- Locks a plug-in fan module in its cage slot and frees it under a thumb.
- Datum: the outer face of an upright steel tab, heights from the cage deck. The tab is 15 mm wide and backs the part up to 19.5. It has two 2.6 mm holes for fixing the part: 3 mm from the middle toward the air inlet at height 6.3, and 3 mm the other way at 12.7.
- Cage wall: inner face 1.5 mm outward, with a window 11 wide whose top edge is at height 51. The module drops in from above and must lock by itself.
- Inward lie the fan's flat side, 1.3 mm in at heights 24 to 44, and a stop 8 mm in at height 57.
- The thumb presses inward at about height 65. The lid is at 70, the next module 8 mm outward.
- Release: at most 15 N, after at least 3 mm of movement. A thumb may press with 50 N.
- 200,000 a year, indoors.

A single leaf can be spring, catch and thumb pad. It is C45 strip, 0.6 x 15 mm, stamped and curled soft, then hardened and painted.

Above the tab the leaf leans out 5°, so the wall holds it bent and keeps the catch in the window. The catch is a louvre pressed out 1.8 mm: a 5 mm ramp below rides over the wall, and a square edge on top locks.

To free it, the thumb end moves about 6.6 mm from rest: 3 × 206,000 × 0.27 × 6.6 / 45.8³ = 11.5 N. Root stress is 585 MPa, and near 1,000 MPa on the stop, which is why it is hardened.

Near the top the leaf steps inward at 40°, giving the thumb room, and ends in a roll instead of a raw edge. The roll's 0.9 mm inside radius is 1.5 thicknesses, safe to form soft.

The movement from the seated position is 3.3 mm at best and may fall to about 2.4 mm in a loose slot. That misses the target by up to 0.6 mm. Before the latch is made, the catch must be pressed out 2.3 mm instead of 1.8. The catch moves 0.54 times as far as the thumb end, so the thumb goes 0.5 / 0.54 = 0.9 mm further: about 3.3 mm even in a loose slot. That costs force, 11.5 × 7.5 / 6.6 = 13.1 N, still under 15 N, and root stress at release rises to about 665 MPa.

The model, in OpenSCAD:

```openscad
// Latch.
//
// The origin lies at the leaf's lower end, in the middle of its thickness: 2 mm above the deck and 0.3 mm outward of the tab's face.
// Outward is -x, the air inlet lies toward -y, and z points up.

$fn = 96;
eps = 0.01;

TAB_H = 19.5;
LEAF_W = 15;
LEAF_T = 0.6;
LEAF_Z = 2;
LEAF_CORNER = 1.5;
LEAF_LEAN = 5;
LEAF = [[TAB_H - LEAF_Z, LEAF_LEAN, 3], [36.2, -45, 1.2], [4.5, 40, 1.2], [3.9, 200, 0.9]];  // leg, outward bend, inside radius
CATCH_W = 9.5;  // a louvre with flat flanks
CATCH_L = 5;
CATCH_H = 1.8;
CATCH_AT = 31;
RIVETS = [[-3, 6.3], [3, 12.7]];  // y, z
RIVET_HOLE = 2.6;

function heading(way) = [cos(way), sin(way)];

// One list per bend, of [point, way] along the middle of the leaf
function bends_from(i, start, way) =
    i == len(LEAF) ? [] :
    let (
        length = LEAF[i][0],
        angle = LEAF[i][1],
        radius = sign(angle) * (LEAF[i][2] + LEAF_T / 2),
        centre = start + length * heading(way) + radius * heading(way + 90),
        steps = ceil(abs(angle) * $fn / 360),
        bend = [
            for (k = [0 : steps])
                let (w = way + angle * k / steps)
                [centre - radius * heading(w + 90), w]
        ]
    )
    concat([bend], bends_from(i + 1, bend[steps][0], way + angle));

bends = bends_from(0, [0, 0], 90);
path = [[[0, 0], 90], for (bend = bends) each bend];

leg_start = bends[0][len(bends[0]) - 1][0];
catch_at = leg_start + CATCH_AT * heading(90 + LEAF_LEAN);

module leaf() {
    outer = [for (p = path) p[0] + LEAF_T / 2 * heading(p[1] + 90)];
    inner = [
        for (i = [len(path) - 1 : -1 : 0])
            path[i][0] - LEAF_T / 2 * heading(path[i][1] + 90)
    ];
    rotate([90, 0, 0])
        linear_extrude(LEAF_W, center = true)
            polygon(concat(outer, inner));
}

module corner_cutters() {
    rotate([90, 0, 90])
        linear_extrude(2 * LEAF_T, center = true)
            for (side = [0, 1])
                mirror([side, 0])
                    translate([LEAF_W / 2 - LEAF_CORNER, 0])
                        difference() {
                            translate([0, -eps])
                                square([LEAF_CORNER + eps, LEAF_CORNER + eps]);
                            translate([0, LEAF_CORNER])
                                circle(LEAF_CORNER);
                        }
}

module rivet_holes() {
    for (r = RIVETS)
        translate([0, r[0], r[1] - LEAF_Z])
            rotate([0, 90, 0])
                cylinder(d = RIVET_HOLE, h = 2 * LEAF_T, center = true);
}

// The ramp rises toward +x; past lengthens it beyond the mouth
module louvre(past = 0) {
    intersection() {
        rotate([90, 0, 0])
            linear_extrude(CATCH_W + 2, center = true)
                polygon([
                    [-CATCH_L, 0],
                    [-CATCH_L, -eps],
                    [past, -eps],
                    [past, CATCH_H * (1 + past / CATCH_L)]
                ]);
        // 45 degree flanks
        translate([-CATCH_L - 1, 0, 0])
            rotate([90, 0, 90])
                linear_extrude(CATCH_L + 2)
                    polygon([
                        [-CATCH_W / 2 - 1, -1],
                        [CATCH_W / 2 + 1, -1],
                        [0, CATCH_W / 2]
                    ]);
    }
}

// z points outward from the middle of the leaf, x up along the leg
module on_catch_plane(face) {
    translate([catch_at[0], 0, catch_at[1]])
        rotate([0, -90 - LEAF_LEAN, 0])
            translate([0, 0, face])
                children();
}

module latch() {
    difference() {
        leaf();
        corner_cutters();
        rivet_holes();
        on_catch_plane(-LEAF_T / 2) louvre();
    }
    // The hood, open at its upper end
    difference() {
        on_catch_plane(LEAF_T / 2) louvre();
        on_catch_plane(-LEAF_T / 2) louvre(past = eps);
    }
}

latch();
```
